Job: keep a hard lever head from wearing the pocket of a plastic piston in a small air gripper.

- Pocket, from its floor: 8.3 mm wide between the loaded walls, 15.4 mm long, 9.2 mm deep. Its upright corners have a 1.6 mm radius; the floor's edges are square.
- Lever head: hard-anodised aluminium, 7 mm across its flanks, which are crowned to a radius of 8 mm, and 12.1 mm thick along the pocket. It slides up and down by about 2.6 mm and tilts 10° each way.
- Load: up to 251 N on either wall, reversing at up to 2 cycles a second.
- The piece must stay in place by itself during assembly; afterwards the lever shuts it in.
- Grease, 5 to 60 °C.
- Quantity: 3,000 a year.

Both loaded walls need a hard face, and one U-shaped strip gives both and joins them across the floor. Between an 8.3 mm pocket and a 7 mm head there is 0.65 mm a side. Strip of 0.5 mm leaves the upright head 0.3 mm of play in all. Tilted by 10°, the head measures 2 × (8 − 4.5 × cos 10°) = 7.14 mm across, and 0.16 mm of play is left.

Hard 301 strip is springy and stainless as bought, so it needs no heat treatment. The blank is laser-cut and folded to an inside radius of 2 mm. Its legs stand 2° open when free, so they press on the pocket's walls and hold the piece in place.

It is 12.2 mm long, which covers the head's 12.1 mm and ends where the pocket's rounded corners begin. The legs are 9.2 mm high, level with the pocket's mouth. The straight part of a leg spreads 251 N over 12.2 × 6.7 mm, a mean of 3 MPa on the plastic.

The part in CadQuery (millimetres):

```python
"""Pocket liner. A U that stands on z = 0, its legs across x.

Drawn as it sits in the pocket, with its legs pressed parallel; when free, each leg stands 2 degrees open."""

import cadquery as cq

POCKET_W, POCKET_L, POCKET_R, POCKET_FLOOR = 8.3, 15.4, 1.6, 5.2  # floor: its distance from the piston's axis
RELIEF_FLOOR = 4  # the pocket's mouth, on the other side of that axis
LINER_T, LINER_R, LINER_GRIP = 0.5, 2, 0.02  # a U of hard strip in the pocket, on which the lever's head slides
LINER_W = POCKET_L - 2 * POCKET_R

outside, height = POCKET_W + LINER_GRIP, POCKET_FLOOR + RELIEF_FLOOR
inside = (
    cq.Workplane("XY", origin=(0, 0, LINER_T))
    .box(outside - 2 * LINER_T, LINER_W, height - LINER_T, centered=(True, True, False))
    .edges("|Y and <Z")
    .fillet(LINER_R)
)
liner = (
    cq.Workplane("XY")
    .box(outside, LINER_W, height, centered=(True, True, False))
    .edges("|Y and <Z")
    .fillet(LINER_R + LINER_T)
    .cut(inside)
)

result = liner
```
